- Closes the open end of a drone's landing skid against soil and covers its sawn edge.
- Skid: octagonal aluminium tube, 35 mm across flats, corners rounded to 3 mm. Datum: its end face.
- The craft stands on rubber rings 46 mm across flats round the same tube. The nearest ring's outer face lies 34 mm in from the end. The cap must not touch level ground.
- No landing load, only knocks and scraping in grass.
- Wet soil and fertiliser dust.
- 80 a year.

The rubber rings hold the tube's axis 23 mm above the ground. A cap 39 mm across flats reaches down 19.5 mm and so stays 3.5 mm clear.

At 80 a year a mould would not pay, so the cap is printed in PA12 powder. The material takes knocks and needs no paint against wet soil.

The bore is 35.3 mm across flats, which leaves 0.15 mm on each side for adhesive. The wall round the tube is 1.85 mm. The cap grips 12 mm of tube and ends 22 mm short of the nearest rubber ring. Its end is 4 mm thick, with a 2.5 mm chamfer outside so that it slides through grass. A 0.8 mm chamfer at the mouth helps it over the sawn edge.

CAD program (FreeCAD, mm):

```python
"""Skid cap."""

import math

import FreeCAD as App
import Part
from FreeCAD import Vector

TUBE, TUBE_CORNER = 35, 3  # octagon, across flats
CAP, CAP_LEN, CAP_END = 39, 16, 4


def octagon(flats, corner, top):
    radius = flats / 2 / math.cos(math.radians(22.5))
    angles = [math.radians(22.5 + 45 * i) for i in range(8)]
    points = [Vector(radius * math.cos(a), radius * math.sin(a), top - CAP_LEN) for a in angles]
    face = Part.Face(Part.makePolygon(points + points[:1]))
    prism = face.extrude(Vector(0, 0, CAP_LEN))
    return prism.makeFillet(corner, [e for e in prism.Edges if e.BoundBox.ZLength > 1])


part = octagon(CAP, 4, CAP_END)
top_edges = [e for e in part.Edges if abs(e.CenterOfMass.z - CAP_END) < 0.01]
part = part.makeChamfer(2.5, top_edges)

part = part.cut(octagon(TUBE + 0.3, TUBE_CORNER, 0))
mouth_edges = [
    e
    for e in part.Edges
    if abs(e.CenterOfMass.z - (CAP_END - CAP_LEN)) < 0.01
    and math.hypot(e.CenterOfMass.x, e.CenterOfMass.y) < CAP / 2 - 0.1
]
part = part.makeChamfer(0.8, mouth_edges)

result = part
Part.show(result)
```
